- Job: closes a worm gearbox, holds the upper ends of its shaft and pins, and carries the whole unit on the customer's bracket.
- Datum: z 0 on the housing's rim, up positive; x from the centreline, y from the motor wall.
- Housing: 40 x 58 mm, with seats 4.1 mm wide and 3 mm deep over M2 threads, 3 mm in from the edges.
- Output bearing 16 x 5 mm at (0, 38): its top is at z 4.45 and needs 0.15 mm of end play. An 8 mm shaft passes out.
- Pins: 2.5 mm at (-9.67, 12.19), top at z -4, gear stack up to z -6.9; 3 mm at (-5.10, 22.31), top at z 2, stack up to z -0.3. Both stacks need 0.3 mm of play. Spare 3 mm place at (6.40, 22.40).
- Bracket: 2 mm plate, M4 screws at (±14, 9) and (±14, 49), 20 mm opening round the shaft.
- Load: 50 N sideways on the shaft, 72 N at the bearing.
- Yearly need: 200,000.

Bosses on both sides of a thin plate call for a zinc die casting, with the seats machined afterwards. The plate is 1.5 mm thick.

The M4 threads are 6.5 mm deep, but plate and boss give only 3.5 mm. So 6.8 mm cups hang 6.6 mm below the plate, and the threads end blind against dust. The wheel pin lies 5.4 mm from one M4 hole, so that boss and cup are drawn out into an oval over both. The cup's end also stops the gear stack at z -6.6, which gives its 0.3 mm of play.

A 19 mm dome holds the bearing in a pocket 4.6 mm deep, leaving 0.15 mm of play. It stands 2.4 mm above the mounting bosses and enters the bracket's opening.

Four collars, 2.8 mm long, enter the housing just before the pins reach their seats. For the pins to find their way without steering, the seats are also countersunk: sharp rims would leave 0.01 mm round a pin, while the collars let the cover stray 0.04 mm to either side. All three seats have a 90° countersink, 3.1 mm wide for the 2.5 mm pin and 3.6 mm wide for the 3 mm places, which catches a pin up to 0.3 mm off centre.

The model, in FreeCAD:

```python
"""Cover."""

import FreeCAD as App
import Part
from FreeCAD import Vector
from math import asin, cos, pi, radians, sin, sqrt, tan

PITCH = {2: 0.4, 2.5: 0.45, 3: 0.5, 4: 0.7}  # ISO metric coarse threads
CLEAR = {2: 2.2, 2.5: 2.7, 3: 3.4}  # ISO 273 clearance holes: fine, fine, medium
DRAFT = 1
BOSS_DRAFT = 3
REAM_ROOM = 0.55
LEAD_IN = 0.3
WORM_M = 0.7
WORM_PD = 8.1
WHEEL_TEETH = 16
SPUR_M, PINION_TEETH, IDLER_TEETH, OUT_TEETH = 0.6, 20, 17, 38
WHEEL_PIN = (2.5, 18)
GEAR_PIN = (3, 24)
PIN_Z = 9
LEAD_ANGLE = asin(WORM_M / WORM_PD)  # 5 degrees: the worm holds a load at rest, but is no safety brake
LEAD = pi * WORM_M / cos(LEAD_ANGLE)
WHEEL_PD = WHEEL_TEETH * LEAD / pi
BOX_W, BOX_L, BOX_H, BOX_R, BOX_Z = 40, 58, 25, 3, 6
COVER_T, COVER_INSET, EDGE_R = 1.5, 0.15, 0.5
SCREW_M = 2
SCREW_INSET = 3
COLLAR_D = 4.02
COLLAR_H = 2.8
MOUNT_M, MOUNT_X, MOUNT_Y, BOSS_D, BOSS_H = 4, 28, 40, 7.7, 2  # four ISO M4 for the user's bracket
MOUNT_THREAD, CUP_D, CUP_H = 6.5, 6.8, 6.6  # the threads end blind
DOME_D, DOME_H, DOME_HOLE, OUT_Y = 19, 4.4, 9, 38
OUT_SEAT_D = 16.01
SHAFT_PLAY = 0.15
RELIEF_D, RELIEF_H = 13, 0.3  # clears the inner ring
PIN_PLAY = 0.02  # the pins are trapped in blind seats and lift out
LIP = 1


def polar(r, angle, centre=(0, 0)):
    return centre[0] + r * cos(radians(angle)), centre[1] + r * sin(radians(angle))


OUT_AT, SPARE_AT, IDLER_HEADING = (0, OUT_Y), (6.4, 22.4), 252  # the spare pin seat serves slower ratios
WORM_CD = (WORM_PD + WHEEL_PD) / 2
FIRST_CD, LAST_CD = SPUR_M * (PINION_TEETH + IDLER_TEETH) / 2, SPUR_M * (IDLER_TEETH + OUT_TEETH) / 2
IDLER_AT = polar(LAST_CD, IDLER_HEADING, OUT_AT)
WHEEL_AT = (-WORM_CD, IDLER_AT[1] - sqrt(FIRST_CD**2 - (WORM_CD + IDLER_AT[0]) ** 2))
PINS = {WHEEL_AT: WHEEL_PIN, IDLER_AT: GEAR_PIN, SPARE_AT: GEAR_PIN}
CORNERS = [(-1, -1), (1, -1), (1, 1), (-1, 1)]
SCREWS = [(i * (BOX_W / 2 - SCREW_INSET), BOX_L / 2 + j * (BOX_L / 2 - SCREW_INSET)) for i, j in CORNERS]
MOUNTS = [(i * MOUNT_X / 2, (BOX_L + j * MOUNT_Y) / 2) for i, j in CORNERS]
SEAM_Z = BOX_Z + BOX_H
COVER_SEATS = [(at, d, -CUP_H if at == WHEEL_AT else 0, PIN_Z + length + SHAFT_PLAY - SEAM_Z) for at, (d, length) in PINS.items()]  # place, pin, mouth, end
DOME_TOP = COVER_T + DOME_H
POCKET_H = DOME_TOP - LIP - RELIEF_H


def edges_at(shape, z):
    return [e for e in shape.Edges if abs(e.CenterOfMass.z - z) < 0.01]


def outline(centres, r, z):
    """The wire that runs at distance r around two or more centres, given counterclockwise."""
    points = [Vector(x, y, z) for x, y in centres]
    count = len(points)
    ways = [(points[(i + 1) % count] - points[i]).normalize() for i in range(count)]
    edges = []
    for i in range(count):
        start, end = points[i], points[(i + 1) % count]
        way, turn = ways[i], ways[(i + 1) % count]
        side = Vector(way.y, -way.x, 0) * r
        next_side = Vector(turn.y, -turn.x, 0) * r
        middle = (way - turn).normalize() * r
        edges.append(Part.LineSegment(start + side, end + side).toShape())
        edges.append(Part.Arc(end + side, end + middle, end + next_side).toShape())
    return Part.Wire(edges)


def drafted(centres, r, z, height, taper):
    """A solid around the centres that narrows from z to z + height."""
    end_r = r - abs(height) * tan(radians(taper))
    if len(centres) == 1:
        return Part.makeCone(r, end_r, abs(height), Vector(*centres[0], z), Vector(0, 0, height))
    return Part.makeLoft([outline(centres, r, z), outline(centres, end_r, z + height)], True, True)


def drilled(d, depth, pilot, pilot_depth):
    """The room of a tapped or reamed blind hole, down from z = 0."""
    tip = pilot / 2 * tan(radians(20))
    return Part.makeCylinder(d / 2, depth, Vector(0, 0, -depth)).multiFuse([
        Part.makeCylinder(pilot / 2, pilot_depth, Vector(0, 0, -pilot_depth)),
        Part.makeCone(0, pilot / 2, tip, Vector(0, 0, -pilot_depth - tip)),
    ]).removeSplitter()


def tapped(m, depth):
    return drilled(m, depth, m - PITCH[m], depth + 3 * PITCH[m])


def cover_casting():
    """The cover as cast, with only its screw holes; z = 0 lies on the housing."""
    oval = [MOUNTS[0], WHEEL_AT]  # one boss is drawn out over the worm wheel's pin
    corners = [(i * (BOX_W / 2 - BOX_R), BOX_L / 2 + j * (BOX_L / 2 - BOX_R)) for i, j in CORNERS]
    cover = drafted(corners, BOX_R - COVER_INSET, 0, COVER_T, BOSS_DRAFT)

    bosses = [[at] for at in (*MOUNTS[1:], IDLER_AT, SPARE_AT)] + [oval]
    cover = cover.multiFuse([drafted(b, BOSS_D / 2, COVER_T, BOSS_H, BOSS_DRAFT) for b in bosses]).removeSplitter()
    cover = cover.makeFillet(EDGE_R, edges_at(cover, COVER_T + BOSS_H))

    cover = cover.fuse(drafted([OUT_AT], DOME_D / 2, COVER_T, DOME_H, BOSS_DRAFT)).removeSplitter()
    cover = cover.makeFillet(2 * EDGE_R, edges_at(cover, DOME_TOP))
    cover = cover.makeFillet(0.4, edges_at(cover, COVER_T))

    cups = [[at] for at in MOUNTS[1:]] + [oval]
    cover = cover.multiFuse([drafted(c, CUP_D / 2, 0, -CUP_H, DRAFT) for c in cups]).removeSplitter()
    # the roots and ends of the cups, without the rim of the cover
    roots = [
        e for e in edges_at(cover, 0)
        if abs(e.CenterOfMass.x) < (MOUNT_X + CUP_D) / 2
        and abs(e.CenterOfMass.y - BOX_L / 2) < (MOUNT_Y + CUP_D) / 2
    ]
    cover = cover.makeFillet(0.4, roots + edges_at(cover, -CUP_H))

    collars = [Part.makeCylinder(COLLAR_D / 2, COLLAR_H, Vector(*at, -COLLAR_H)) for at in SCREWS]
    cover = cover.multiFuse(collars).removeSplitter()
    cover = cover.makeChamfer(LEAD_IN, edges_at(cover, -COLLAR_H))
    holes = [
        Part.makeCylinder(CLEAR[SCREW_M] / 2, COLLAR_H + COVER_T + 2, Vector(*at, -COLLAR_H - 1))
        for at in SCREWS
    ]
    return cover.cut(holes)


cover = cover_casting()
rooms = [
    Part.makeCylinder(OUT_SEAT_D / 2, POCKET_H, Vector(*OUT_AT, 0)),
    Part.makeCylinder(RELIEF_D / 2, POCKET_H + RELIEF_H, Vector(*OUT_AT, 0)),
    Part.makeCylinder(DOME_HOLE / 2, DOME_TOP + 2, Vector(*OUT_AT, -1)),
]
for at, d, start, end in COVER_SEATS:
    rooms.append(Part.makeCylinder((d + PIN_PLAY) / 2, end - start, Vector(*at, start)))
    rooms.append(Part.makeCylinder(d / 2 - 0.25, end - start + REAM_ROOM, Vector(*at, start)))
    mouth_r = d / 2 + LEAD_IN  # a 90 degree countersink leads the pin in
    rooms.append(Part.makeCone(mouth_r, mouth_r / 2, mouth_r / 2, Vector(*at, start)))
for at in MOUNTS:
    rooms.append(tapped(MOUNT_M, MOUNT_THREAD).translated(Vector(*at, COVER_T + BOSS_H)))
for room in rooms:
    cover = cover.cut(room)

result = cover.removeSplitter()
Part.show(result)
```
